Joins a rope drive to a swinging shin disc. Datum: knee axis, ropes' plane; x footward, y legward, z forward; mm.
- Disc: radius 39.5, y −7 to 10.6, with a footward post from y −15.3 to 14.7 at radius 23.5 to 39.5; swings 120° back.
- Flanged bushes 12 outside, flange 18 × 1, outer faces y −16.5, 18.5.
- Drive axis z 19: bearing 22 × 6 at x −50 to −44; 39 spigot enters at x −104, four radial M4 at x −100, 35° off outside.
- Idlers 20.5 across, 9.5 gaps; centres (−53, −1.6, 47.3), (−85, −3.1, −9.8); axes lean 20°, swung 5° and 4.5° toward the disc's groove.
- Thigh plate, y 28.5: M4 at x −52, −86, z 9, 29; 4 mm dowels (−61, 29), (−77, 9).
- Sensor board, y 23: M2 at (−9.7, 12.3), (−15.6, −0.4).
- Stop pin 8 × 18 at (−26.5, 17.9), y 3.4 to 21.4; fault 4.7 kN at y 4.7.
- Ropes: up to 885 N in either, 1050 N in both together.
- Five yearly.

Bearing, idlers and knee all react the same rope pull, so I keep them in one piece and let most of the forces close inside it. At five a year that means milling from a 7075-T6 block.

The barrel is 46 mm outside and 39 inside, with an 8 mm front wall that holds the bearing. Each idler sits in an ear whose 9.5 mm slot runs on into the barrel, so the same cut lets the rope out. One M5 through both cheeks clamps the idler's race.

The fork's cheeks stand at y −10 and 11, which leaves 3 mm outside the disc and 0.4 mm inside. Both bush seats are bored in line. The inner arm is 12 mm thick because it holds the stop pin: with 10.4 mm of the pin in the arm, the fault load gives an edge pressure of about 430 MPa. That is near yield and has to be tested.

The part in CadQuery (millimetres):

```python
"""Joint head."""

import math
import cadquery as cq

DRIVE_OFFSET = 19  # the drive's axis lies so far in front of the knee axis
RADIAL_ANGLES = (35, 125, 215, 305)  # screws round the barrel, from the outside toward the front
PRESS = 0.02
LEAD_IN = 0.5
END_PLAY = 0.2
HEAD_FRONT, HEAD_REAR, HEAD_D = 42, 104, 46
HEAD_BORE, HEAD_WALL, NOSE_HOLE = 39, 8, 16
HEAD_SCREW_AT = 100
WINDOW_AT, WINDOW = 77, (35, 16)
PAD_Y, PAD_REAR, PAD_W, PAD_BLEND = 28.5, 94, 32, 4  # seat of the thigh plate
PAD_SCREWS_AT, PAD_DOWELS_AT, PAD_ROW = (52, 86), (61, 77), 10
PAD_WINDOW_AT, PAD_WINDOW = 72, (36, 11)
EAR_LEAN, EAR_R, EAR_REACH = 20, 11, 26
EAR_OUT, EAR_IN, EAR_SLOT = 10.5, 10.5, 9.5  # cheeks' faces from the ear's middle, and the gap between them
EAR_SLOT_FLOOR = 13  # under the idler's axis
IDLERS = {"upper": (53, 1, (30, 76)), "lower": (85, -1, (67, 98))}  # station, side, the slot's ends
IDLER_YAW = {"upper": 5, "lower": 4.5}  # each idler is swung about the rope from the drum until its groove points at the disc's
IDLER_SCREW_AT, IDLER_SCREW_SEAT = {"upper": 10.2, "lower": 9.1}, 12.2  # the head's top from the idler's middle, and the recess that it lies in
FORK_OUT, FORK_IN, FORK_BACK = -10, 11, 23  # y of the two cheeks, and of the inner arm's back
OUTER_ARM_R, OUTER_ARM_ROOT, OUTER_ARM_SWEEP = 11.5, (1, 31), 110  # end, z at the root, radius of its hollow upper edge, half that of the lower one
INNER_ARM_R = 13
CROWN_R, CROWN_ROOT, CROWN_TIP = 17, (-4, 16), (-3, 0)  # the outer arm's round back: (y, z) of its axis
DISH_Y, DISH_D, DISH_SLOPE = -16.5, 21, 25  # dished seat round the pivot
STOP_R, STOP_ANGLE, STOP_PIN = 32, 146, (8, 18)
DRUM_D = 24
NOSE_BEARING = (10, 22, 6)  # 6900: tight on the drum, sliding in the head
NOSE_SEAT, NOSE_DEPTH = NOSE_BEARING[1] + PRESS, NOSE_BEARING[2] + END_PLAY
IDLER_PITCH_D = 18
KNEE_BUSH, KNEE_FLANGE, FLANGE_SEAT = (10, 12, 7), (18, 1), 18.5  # PTFE-lined, in H7 bores: 8.4 kN at rest and 3.4 kN swinging, against 1.1 kN at the peak
INNER_BUSH_Y = 18.5
SENSOR_ANGLE = 155
SENSOR_SCREWS = ((14, 7), (14, -7))
DOWEL, DOWEL_HOLE = (4, 10), 7.5
M2_THREAD = (5.5, 7)
M4_THREAD = (7.2, 8.5)
CLEAR = {2: 2.4, 2.5: 2.9, 3: 3.4, 4: 4.5, 5: 5.5}
PITCH = {2: 0.4, 2.5: 0.45, 3: 0.5, 4: 0.7, 5: 0.8}
SUNK_HEAD = {4: (8.96, 2.48, 2.5), 5: (11.2, 3.1, 3)}


def polar(radius, angle):
    a = math.radians(angle)
    return cq.Vector(radius * math.cos(a), radius * math.sin(a), 0)


def station(at):
    """Square to the drive: x to the outside, y to the front, z toward the hip."""
    return cq.Plane((-at, 0, DRIVE_OFFSET), (0, -1, 0), (-1, 0, 0))


def radial(at, radius, angle):
    """On a barrel along z, facing outward."""
    return cq.Plane(polar(radius, angle) + cq.Vector(0, 0, at), cq.Vector(0, 0, 1), polar(1, angle))


def outward(y):
    """Square to the knee axis and seen from outside, so that a sketch reads (x, z)."""
    return cq.Plane((0, y, 0), (1, 0, 0), (0, -1, 0))


def inward(y, x=0, z=0):
    """Square to the knee axis, facing the leg."""
    return cq.Plane((x, y, z), (1, 0, 0), (0, 1, 0))


def ear_plane(name):
    """The middle of an ear: y up it, z outward. The plane touches the drum."""
    at, side, _ = IDLERS[name]
    out = polar(1, side * EAR_LEAN)
    centre = out * (DRUM_D / 2) + polar(EAR_REACH, side * (EAR_LEAN + 90))
    drive = station(at)
    return cq.Plane(drive.toWorldCoords(centre), cq.Vector(side, 0, 0), drive.toWorldCoords(out) - drive.origin)


def idler_plane(name):
    """The middle of an idler: y up its ear, z outward along its axis. Both of its rope's runs lie in this plane."""
    entry = -IDLERS[name][1] * IDLER_PITCH_D / 2
    swing = cq.Location((entry, 0, 0), (0, 1, 0), IDLER_YAW[name]) * cq.Location((-entry, 0, 0))
    return cq.Plane(ear_plane(name).location * swing)


def stop_centre():
    return polar(STOP_R, STOP_ANGLE)


def bush_seats():
    """Under the flanges of the knee's outer and inner bush."""
    return outward(DISH_Y + KNEE_FLANGE[1]), inward(INNER_BUSH_Y - KNEE_FLANGE[1])


def sensor_plane():
    """On the back of the inner arm: x along the arm, z toward the leg."""
    along = polar(1, SENSOR_ANGLE)
    return cq.Plane((0, FORK_BACK, 0), (along.x, 0, along.y), (0, 1, 0))


def plate_holes(stations):
    return [(-at, DRIVE_OFFSET + side * PAD_ROW) for at in stations for side in (1, -1)]


def plate_dowels():
    return [(-at, DRIVE_OFFSET + side * PAD_ROW) for at, side in zip(PAD_DOWELS_AT, (1, -1))]


def turned(*corners):
    """Revolves an outline of (diameter, z) about the z axis."""
    outline = cq.Workplane("XZ").polyline([(d / 2, z) for d, z in corners]).close()
    return outline.revolve(360, (0, 0), (0, 1)).val()


def drilled(d, depth, full=None):
    """A blind hole down from z = 0 with the drill's point; a tapped one is drawn at its thread's size to depth, and drilled on to full."""
    core = d - PITCH[d] if full else d
    return turned((0, 0), (d, 0), (d, -depth), *([(core, -depth), (core, -full)] if full else []), (0, -(full or depth) - 0.3 * core))


def countersunk(d, depth):
    return turned((0, 0), (SUNK_HEAD[d][0], 0), (CLEAR[d], (CLEAR[d] - SUNK_HEAD[d][0]) / 2), (CLEAR[d], -depth), (0, -depth))


def lead_in(d, size=LEAD_IN):
    """Chamfers the mouth of a bore that goes down from z = 0."""
    return turned((0, -size), (d, -size), (d + 2 * size, 0), (0, 0))


def cylinder(plane, d, height):
    return cq.Workplane(plane).circle(d / 2).extrude(height)


def pad():
    blend_y = PAD_W / 2 + PAD_BLEND
    blend_x = -math.sqrt((HEAD_D / 2 + PAD_BLEND) ** 2 - blend_y**2)
    share = HEAD_D / 2 / (HEAD_D / 2 + PAD_BLEND)
    touch_x, touch_y = blend_x * share, blend_y * share
    return (
        cq.Workplane(station(HEAD_FRONT))
        .moveTo(-PAD_Y, -PAD_W / 2)
        .lineTo(blend_x, -PAD_W / 2)
        .tangentArcPoint((touch_x, -touch_y), relative=False)
        .threePointArc((HEAD_D / 2, 0), (touch_x, touch_y))
        .tangentArcPoint((blend_x, PAD_W / 2), relative=False)
        .lineTo(-PAD_Y, PAD_W / 2)
        .close()
        .extrude(PAD_REAR - HEAD_FRONT)
    )


def outer_arm():
    low, high = OUTER_ARM_ROOT
    top, bottom = polar(OUTER_ARM_R, 72), polar(OUTER_ARM_R, 252)
    root = cq.Vector(-HEAD_FRONT, *CROWN_ROOT)
    axis = (cq.Vector(0, *CROWN_TIP) - root).normalized()
    crown = cq.Solid.makeCylinder(CROWN_R, 4 * HEAD_FRONT, root - axis * (2 * HEAD_FRONT), axis)
    rise = -CROWN_ROOT[0] + CROWN_R + DISH_Y + 1
    dish = turned((0, 0), (DISH_D, 0), (DISH_D + 2 * rise / math.tan(math.radians(DISH_SLOPE)), rise), (0, rise))
    return (
        cq.Workplane(outward(FORK_OUT))
        .moveTo(-HEAD_FRONT, high)
        .radiusArc((top.x, top.y), -OUTER_ARM_SWEEP)
        .threePointArc((OUTER_ARM_R, 0), (bottom.x, bottom.y))
        .radiusArc((-HEAD_FRONT, low), -OUTER_ARM_SWEEP * 2)
        .close()
        .extrude(CROWN_R)
        .intersect(cq.Workplane(obj=crown))
        .cut(cq.Workplane(obj=dish.moved(outward(DISH_Y).location)))
    )


def inner_arm():
    root = [cq.Vector(-HEAD_FRONT, DRIVE_OFFSET + side * PAD_W / 2, 0) for side in (1, -1)]
    touch = [polar(INNER_ARM_R, math.degrees(math.atan2(p.y, p.x) - side * math.acos(INNER_ARM_R / p.Length))) for p, side in zip(root, (1, -1))]
    return (
        cq.Workplane(outward(FORK_BACK))
        .moveTo(touch[0].x, touch[0].y)
        .lineTo(root[0].x, root[0].y)
        .lineTo(root[1].x, root[1].y)
        .lineTo(touch[1].x, touch[1].y)
        .threePointArc((INNER_ARM_R, 0), (touch[0].x, touch[0].y))
        .close()
        .extrude(FORK_BACK - FORK_IN)
    )


def ear(name):
    return (
        cq.Workplane(ear_plane(name))
        .workplane(offset=-EAR_IN)
        .moveTo(-EAR_R, -EAR_REACH)
        .lineTo(EAR_R, -EAR_REACH)
        .lineTo(EAR_R, 0)
        .threePointArc((0, EAR_R), (-EAR_R, 0))
        .close()
        .extrude(EAR_IN + EAR_OUT)
    )


def ear_slot(name):
    """The gap between an ear's cheeks, which also lets the rope out of the barrel: its floor and its length."""
    at, side, ends = IDLERS[name]
    idler = idler_plane(name)
    floor = idler.toWorldCoords((side * (at - sum(ends) / 2), -EAR_SLOT_FLOOR, 0))
    return cq.Plane(floor, idler.xDir, idler.yDir), ends[1] - ends[0]


def make_joint_head():
    head = cylinder(station(HEAD_FRONT), HEAD_D, HEAD_REAR - HEAD_FRONT).union(pad())
    for name in IDLERS:
        head = head.union(ear(name))
    # fork
    head = head.union(outer_arm()).union(inner_arm())
    # room for the drum, seat of its nose bearing, side window
    wall = station(HEAD_FRONT + HEAD_WALL)
    head = (
        head.cut(cylinder(wall, HEAD_BORE, HEAD_REAR))
        .cut(cylinder(wall, NOSE_SEAT, -NOSE_DEPTH))
        .cut(cylinder(wall, NOSE_HOLE, -HEAD_WALL))
        .cut(cq.Workplane(obj=lead_in(NOSE_SEAT).moved(wall.location)))
        .cut(cq.Workplane(obj=lead_in(HEAD_BORE).moved(station(HEAD_REAR).location)))
        .cut(cq.Workplane(outward(0)).center(-WINDOW_AT, DRIVE_OFFSET).slot2D(*WINDOW).extrude(HEAD_D))
        .cut(cq.Workplane(outward(0)).center(-PAD_WINDOW_AT, DRIVE_OFFSET).slot2D(*PAD_WINDOW).extrude(-PAD_Y))
    )
    # idler slots and their screws
    for name in IDLERS:
        floor, length = ear_slot(name)
        seat = cq.Workplane(idler_plane(name)).workplane(offset=IDLER_SCREW_AT[name]).plane
        head = (
            head.cut(cq.Workplane(floor).slot2D(length, EAR_SLOT).extrude(EAR_SLOT_FLOOR + EAR_R + 1))
            .cut(cylinder(seat, IDLER_SCREW_SEAT, EAR_SLOT))
            .cut(cq.Workplane(obj=countersunk(5, IDLER_SCREW_AT[name]).moved(seat.location)))
            .cut(cylinder(seat, 5, -(EAR_OUT + EAR_IN + 1)))
        )
    # the knee's bushes, bored in line, each with a seat for its flange
    head = head.cut(cq.Workplane(outward(0)).circle(KNEE_BUSH[1] / 2).extrude(PAD_Y, both=True))
    for seat in bush_seats():
        head = head.cut(cylinder(seat, FLANGE_SEAT, HEAD_WALL))
        head = head.cut(cq.Workplane(obj=lead_in(KNEE_BUSH[1], KNEE_FLANGE[1]).moved(seat.location)))
    stop = inward(FORK_BACK, stop_centre().x, stop_centre().y)
    head = head.cut(cylinder(stop, STOP_PIN[0] - PRESS, -(FORK_BACK - FORK_IN)))
    holes = [(drilled(2, *M2_THREAD), sensor_plane().location * cq.Location((x, y, 0))) for x, y in SENSOR_SCREWS]
    # screws and dowels of the thigh plate, screws of the spigot
    holes += [(drilled(4, *M4_THREAD), inward(PAD_Y, *at).location) for at in plate_holes(PAD_SCREWS_AT)]
    holes += [(drilled(DOWEL[0] - PRESS, DOWEL_HOLE), inward(PAD_Y, *at).location) for at in plate_dowels()]
    spigot_screw = cq.Workplane("XY").circle(CLEAR[4] / 2).extrude(-(HEAD_D - HEAD_BORE)).val()
    holes += [(spigot_screw, station(HEAD_SCREW_AT).location * radial(0, HEAD_D / 2, a).location) for a in RADIAL_ANGLES]
    for hole, place in holes:
        head = head.cut(cq.Workplane(obj=hole.moved(place)))
    return head


result = make_joint_head()
```
